A robot's carriage, about 300 kg with the arm, is driven along a rack. This is the gear on the drive's output shaft.

- Rack: module 2, 20° pressure angle, straight teeth, 24 mm wide, hardened and ground. Its screw holes let it shift 0.5 mm toward the gear or away from it.
- Shaft: 25 mm, 23.5 mm long from its shoulder, with an 8 × 7 mm key. A 32 mm end washer and an M8 screw clamp the gear against the shoulder. The shaft points down, and its shoulder lies 1 mm above the rack's top.
- Drive: 68 N m continuous, 150 N m at starts, 200 rpm.
- Wanted at the rack: at least 2.2 kN continuous and 0.3 m/s.
- The carriage reverses often; play at the teeth shows directly at the tool. The gearbox's place can still be chosen to suit the gear.
- Dusty hall, greased by hand.
- One per machine, 100 a year.

Force sets the size. With 30 teeth the pitch radius is 30 mm and 68 N m gives 2.27 kN; 32 teeth would give only 2.1. At 200 rpm it runs at 0.63 m/s, twice what is wanted.

The face is 24 mm, as wide as the rack. That is also 0.5 mm longer than the shaft, so the end washer clamps the gear and not the shaft. At starts the teeth carry 5 kN on the 23 mm that mesh: 5,000 / (23 × 2 × 0.36) = 300 N/mm² at the root. With constant reversing against a hardened rack, that calls for case-hardened 16MnCr5.

The blank is turned, the keyway broached and the teeth hobbed. The bore is ground after hardening, since hardening moves it. Above the keyway 11.5 mm of metal remains to the tooth roots. The teeth are thinned for 0.1 mm of backlash, enough to run freely once the rack is set to the gear; a rack 0.14 mm too close would take it all up. So the rack, its screws only nipped, is set to the gear at one screw after another along the travel; once the gear runs freely from end to end, they are screwed tight.

The model, in FreeCAD:

```python
"""Pinion. Involute teeth of 20 degrees, with 0.1 of backlash."""

import math
import FreeCAD as App
import Part
from FreeCAD import Vector

MODULE, PINION_TEETH, PINION_W, PINION_BORE = 2, 30, 24, 25


def keyed_bore(d, z0, z1, depth=0.14):
    """A shaft or bore with its parallel key toward +x."""
    width = round(0.3 * d)
    rod = Part.makeCylinder(d / 2, z1 - z0, Vector(0, 0, z0))
    key = Part.makeBox(d / 2 + round(depth * d, 1), width, z1 - z0, Vector(0, -width / 2, z0))
    return rod, key


pitch_r, angle = MODULE * PINION_TEETH / 2, math.radians(20)
base_r, root_r, tip_r = pitch_r * math.cos(angle), pitch_r - 1.25 * MODULE, pitch_r + MODULE
involute = lambda a: math.tan(a) - a
half = lambda r: (math.pi * MODULE / 2 - 0.1) / (2 * pitch_r) + involute(angle) - involute(math.acos(min(base_r / r, 1)))
polar = lambda r, a: Vector(r * math.cos(a), r * math.sin(a), 0)

flank = [polar(r, half(r)) for r in (base_r + (tip_r - base_r) * k / 4 for k in range(5))]
lower_flank = [Vector(p.x, -p.y, 0) for p in flank]
root = polar(root_r, half(base_r))
lower_root = Vector(root.x, -root.y, 0)
pitch = 2 * math.pi / PINION_TEETH

upper_curve = Part.BSplineCurve()
upper_curve.interpolate(flank)
lower_curve = Part.BSplineCurve()
lower_curve.interpolate(lower_flank)

# One tooth and the root arc that leads to the next
tooth = [
    Part.LineSegment(lower_root, lower_flank[0]).toShape(),
    lower_curve.toShape(),
    Part.Arc(lower_flank[-1], Vector(tip_r, 0, 0), flank[-1]).toShape(),
    upper_curve.toShape(),
    Part.LineSegment(flank[0], root).toShape(),
    Part.Arc(root, polar(root_r, pitch / 2), polar(root_r, pitch - half(base_r))).toShape(),
]
outline = [
    edge.rotated(Vector(0, 0, 0), Vector(0, 0, 1), 360 * k / PINION_TEETH)
    for k in range(PINION_TEETH)
    for edge in tooth
]

pinion = Part.Face(Part.Wire(outline)).extrude(Vector(0, 0, PINION_W))
for tool in keyed_bore(PINION_BORE, 0, PINION_W):
    pinion = pinion.cut(tool)

result = pinion
Part.show(result)
```
